The carrying grips of a wafer lift are straight round bars, and a hand lifting an upright one could slide off its top. A cap on the end of each must prevent that.
- Grip: 16 mm in diameter, flat end, with an M4 thread 10 mm deep in its centre.
- The hand may pull along the grip with 150 N, all of it against the cap.
- The grip also folds down flat, with its axis 19 mm above the chamber roof. The cap must not touch the roof.
- Up to 25 mm beyond the grip's end is free.
- Bare or gloved hands hold it, so no sharp edge or screw head may stand out.
- Each lift has two grips, which makes 200 caps a year.

To stop a hand, the cap has to be clearly wider than the grip. At 25.4 mm it stands out 4.7 mm all round a 16 mm bar, and with the grip folded it still clears the roof by 19 - 12.7 = 6.3 mm.

It is a plain disc 10 mm thick, turned from aluminium 6061-T6 bar and anodised. Both rims have 1.3 mm chamfers, because the hand meets the lower one and brushes the upper one.

One M4 screw in the middle holds it. An 8 mm counterbore, 7.5 mm deep, puts the 4 mm head 3.5 mm below the surface. The floor left under the head is 2.5 mm, so a 10 mm screw reaches 7.5 mm into the grip's thread. The full 150 N shears that floor round the 7 mm head with 150 / (π × 7 × 2.5) = 2.7 MPa, and pulls the screw with some 17 MPa.

The part in OpenSCAD (millimetres):

```openscad
// Grip cap.

$fn = 96;

CLEAR = 4.5;  // M4
CAP_D = 25.4;
CAP_T = 10;
CAP_EDGE = 1.3;
CAP_SINK_D = 8;
CAP_SINK = 7.5;
eps = 0.01;


// A cylinder on z = 0 with both rims chamfered.
module chamfered_cylinder(d, h, edge) {
    rotate_extrude()
        polygon([
            [0, 0],
            [d / 2 - edge, 0],
            [d / 2, edge],
            [d / 2, h - edge],
            [d / 2 - edge, h],
            [0, h]
        ]);
}


difference() {
    chamfered_cylinder(CAP_D, CAP_T, CAP_EDGE);

    // Counterbored screw hole, sunk from the top
    translate([0, 0, -eps])
        cylinder(d = CLEAR, h = CAP_T + 2 * eps);
    translate([0, 0, CAP_T - CAP_SINK])
        cylinder(d = CAP_SINK_D, h = CAP_SINK + eps);
}
```
